Behind the dart drum of a toy launcher, one piece must cover the striker, carry the drum's rear end and guide the sprung bolt that holds it. Take the middle plane, the rear face of the drum's ring and the tray's top as datum: the ring is 52 mm across on an axis 40 mm up, and the loaded drum weighs under 2 N. The bolt is 6 mm wide, with a foot 11.6 mm wide that begins 4.8 mm back, lies 16.4 to 22.75 mm up and slides back 4.4 mm; its spring, 5 mm across, pushes with 2.2 N against a seat 29.4 mm back, through which a 3.2 mm stem passes. Below it the striker's tongue, 3.2 mm wide and 13.4 mm high, runs out forward, and the striker reaches 46.4 mm back between tray posts 12.2 mm wide overall at the foot and 11.7 mm at their tops, 18.4 mm up. Screws of 2.2 mm stand at ±10.4 mm, 16.9 and 43.4 mm back. The yearly need is 100,000.

Everything to be covered lies in one narrow line, so the piece is an open-bottomed ABS box, 16 mm wide and 24.5 mm high, with 1.6 mm walls. That leaves 12.8 mm inside at the mouth for the 12.2 mm posts; the draft narrows it to 12.15 mm at their tops, which are 11.7 mm wide. It is drawn upward, with one side core for the cross-shaped opening in its back.

A slot in the front wall lets the tongue out below and guides the bolt above with 0.2 mm of play. The wall beside the slot stops the bolt's foot when the drum is out. The ceiling ends 0.15 mm over the bolt and keeps it down. A rib hanging from the ceiling is the spring's seat, notched for the stem.

Two saddles in front, hollowed to 52.3 mm, carry the ring from below on both sides of the tongue's path. The drum thus rests on the box, and the bolt keeps it down and forward. Four lugs take the screws, each joined to the wall over its full width.

The part in CadQuery (millimetres):

```python
"""Striker cover. The box behind the drum, on four screws. Two saddles under the drum's ring and the latch inside it make the rear bearing.
Drawn in its place in the launcher: y runs rearward, with the ring's rear face at y = 46.6, and the tray's top is at z = 170."""

import math
import cadquery as cq

WALL, DRAFT, FINE = 1.6, 1.0, 0.6  # wall; draft on walls; draft on ribs and in bores
COVE = 0.7  # eases the inside corner between a housing's wall and its floor
PLAY = 0.2
CLEAR = 2.4
TRAY_TOP = 170
TAIL_END = 96
TAIL_HALF = 8
DRUM_Z = 210
CHAMBER_R = 26
RING_END = 46.6
TAIL_SCREWS = [(x, y) for y in (63.5, 90) for x in (-10.4, 10.4)]
TAIL_FRONT = 49.2
LATCH_HALF = 3
LATCH_Z = (186.4, 192.75)
LATCH_SEATS = (58, 76)


def slope(angle):
    return math.tan(math.radians(angle))


def housing(start, end, inset, edge):
    """The tail's outline, full size at start and tapering toward end, where edge is its chamfer."""
    taper = inset + (end - start) * slope(DRAFT)
    sections = [
        cq.Sketch()
        .rect(2 * (TAIL_HALF - i), TAIL_END - TAIL_FRONT - 2 * i)
        .vertices()
        .fillet(max(1 - i, 0.2))
        .reset()
        .moved(cq.Location(cq.Vector(0, (TAIL_FRONT + TAIL_END) / 2, z)))
        for z, i in ((start, inset), (end - edge, taper), (end, taper + edge))
    ]
    return cq.Workplane("XY").placeSketch(*sections).loft(ruled=True)


LATCH_AXIS = LATCH_Z[0] + 3.2

front, top, seat, slot = TAIL_FRONT, 194.5, LATCH_SEATS[1], LATCH_HALF + PLAY / 2
tray = cq.Workplane("XY", origin=(0, 0, TRAY_TOP))

# the four screw lugs, as two bars across the tail that the cavity parts
lugs = (
    tray.pushPoints([(0, 63.5), (0, 90)])
    .rect(2 * (10.4 + 2.7), 2 * 2.7)
    .extrude(WALL)
    .edges("|Z")
    .fillet(2.6)
)
pegs = (
    tray.pushPoints([(x, y) for y in (57, 70) for x in (-TAIL_HALF + 0.4, TAIL_HALF - 0.4)])
    .circle(2)
    .extrude(top - 4 - TRAY_TOP, taper=DRAFT)
)

# the saddles under the drum's ring
saddles = (
    tray.pushPoints([(x, (RING_END - 2 + front + 1) / 2) for x in (-5.7, 5.7)])
    .rect(3.8, front + 1 - (RING_END - 2))
    .extrude(186 - TRAY_TOP, taper=FINE)
    .cut(
        cq.Workplane("XZ", origin=(0, front + 0.3, DRUM_Z))
        .circle(CHAMBER_R + 0.15)
        .extrude(front + 0.3 - 40)
    )
)

latch_slot = (
    cq.Workplane("XZ", origin=(0, front + 3, 0))
    .polyline([
        (slot + 0.25, TRAY_TOP - 1),
        (slot, top - WALL),
        (-slot, top - WALL),
        (-slot - 0.25, TRAY_TOP - 1),
    ])
    .close()
    .extrude(4)
)
screw_holes = (
    cq.Workplane("XY", origin=(0, 0, TRAY_TOP - 1))
    .pushPoints(TAIL_SCREWS)
    .circle(CLEAR / 2)
    .extrude(4)
)

# the opening in the back of the striker's box
back = cq.Workplane("XZ", origin=(0, TAIL_END + 1, 176))
tail_cross = back.rect(1.4, 6).extrude(3.5).union(back.rect(5.6, 1.4).extrude(3.5))

# the seat of the latch's spring
seat_depth = top - 1 - (LATCH_Z[0] - 1)
seat_taper = 2 * seat_depth * slope(FINE)
spring_seat = (
    cq.Workplane("XY", origin=(0, seat + 0.7, top - 1))
    .rect(2 * (TAIL_HALF - 1), 1.4)
    .workplane(offset=-seat_depth)
    .rect(2 * (TAIL_HALF - 1) - seat_taper, 1.4 - seat_taper)
    .loft(ruled=True)
)
seat_slot = (
    cq.Workplane("XZ", origin=(0, seat + 3, 0))
    .polyline([
        (1.85, LATCH_Z[0] - 2),
        (1.7, LATCH_AXIS + 1.7),
        (-1.7, LATCH_AXIS + 1.7),
        (-1.85, LATCH_Z[0] - 2),
    ])
    .close()
    .extrude(4)
    .edges("|Y")
    .edges(">Z")
    .fillet(1.6)
)

result = (
    housing(TRAY_TOP, top, 0, 0.6)
    .union(lugs)
    .union(pegs)
    .union(saddles)
    .cut(housing(TRAY_TOP - 0.1, top - WALL, WALL, COVE))
    .cut(latch_slot)
    .cut(screw_holes)
    .cut(tail_cross)
    .union(spring_seat)
    .cut(seat_slot)
)
```
